Design the nut that holds a removable probe on a pressurised gas pipe. Take the probe's seat as z = 0, up positive.

- The fixed socket, of 316 stainless, has an M36 x 1.5 outside thread from z = 0 down to -9.
- The probe's collar is 34 mm across and fills z = 0 to 7. Above it a 27 mm shank runs up to z = 26, where a 38 mm boss begins. The nut stays captive between collar and boss.
- It must come fully off the thread while the collar still sits on its seat.
- A pin stands 9 mm below the collar. When it rests on the seat at a wrong angle, the nut must not catch the thread.
- Pressure lifts the probe with 555 N, or 830 N on test. Fitters tighten with a spanner, up to 50 Nm.
- Damp air, -30 to 80 °C.
- Yearly need: 2,000.

The height adds up from the neighbours: 9 mm over the thread, 7 mm over the collar and a 4 mm lip make 20 mm. The mouth then ends level with the pin's tip, so at a wrong angle it only just reaches the top of the socket and cannot start. Tight, the nut's top is at z = 11. It needs 9 mm of rise to come free and has 15 mm.

I saw 46 mm hexagon bar in 316 stainless and turn the rest, so the spanner flats need no milling. The socket is 316 too, and dry the two threads would gall and seize, so they get anti-seize paste at every fitting. The lip's 28.5 mm bore clears the shank by 0.75 mm all round and leaves 2.75 mm of bearing on the collar. At 50 Nm on a pasted thread the pull is about 50 / (0.15 x 0.036) = 9.3 kN, which shears the lip at only 22 MPa.

A relief 36.5 mm across and 3 mm wide behind the thread gives the threading tool room to run out. Both ends are chamfered at 30°.

CAD program (FreeCAD, mm):

```python
"""Union nut. Here z = 0 is its mouth, which lies 9 mm below the probe's seat when tight; up is positive."""

from math import cos, pi, radians, sin, tan
import FreeCAD as App
import Part
from FreeCAD import Vector

EDGE = 0.5
UNION_M = 36
NUT_AF, NUT_H, NUT_LIP, NUT_BORE = 46, 20, 4, 28.5  # lip
NUT_RELIEF_D, RELIEF_W = 36.5, 3
NUT_FACE_D, NUT_MOUTH_D, NUT_CHAMFER = 45, 51, 30


def turned(*points):
    """A half section (r, z) turned about Z."""
    wire = Part.makePolygon([Vector(0, r, z) for r, z in points + points[:1]])
    return Part.Face(wire).revolve(Vector(0, 0, 0), Vector(0, 0, 1), 360)


r, lip = UNION_M / 2, NUT_H - NUT_LIP
reach = 0.6 * NUT_AF
rise, drop = [(reach - d / 2) * tan(radians(NUT_CHAMFER)) for d in (NUT_MOUTH_D, NUT_FACE_D)]
body = turned((r + EDGE, 0), (NUT_MOUTH_D / 2, 0), (reach, rise), (reach, NUT_H - drop), (NUT_FACE_D / 2, NUT_H),
              (NUT_BORE / 2, NUT_H), (NUT_BORE / 2, lip), (NUT_RELIEF_D / 2, lip), (NUT_RELIEF_D / 2, lip - RELIEF_W),
              (r, lip - RELIEF_W), (r, EDGE))

corner = NUT_AF / 2 / cos(pi / 6)
hexagon = Part.makePolygon([Vector(corner * cos(i * pi / 3), corner * sin(i * pi / 3), 0) for i in range(6)]
                           + [Vector(corner, 0, 0)])
prism = Part.Face(hexagon).extrude(Vector(0, 0, NUT_H))

result = body.common(prism)
Part.show(result)
```
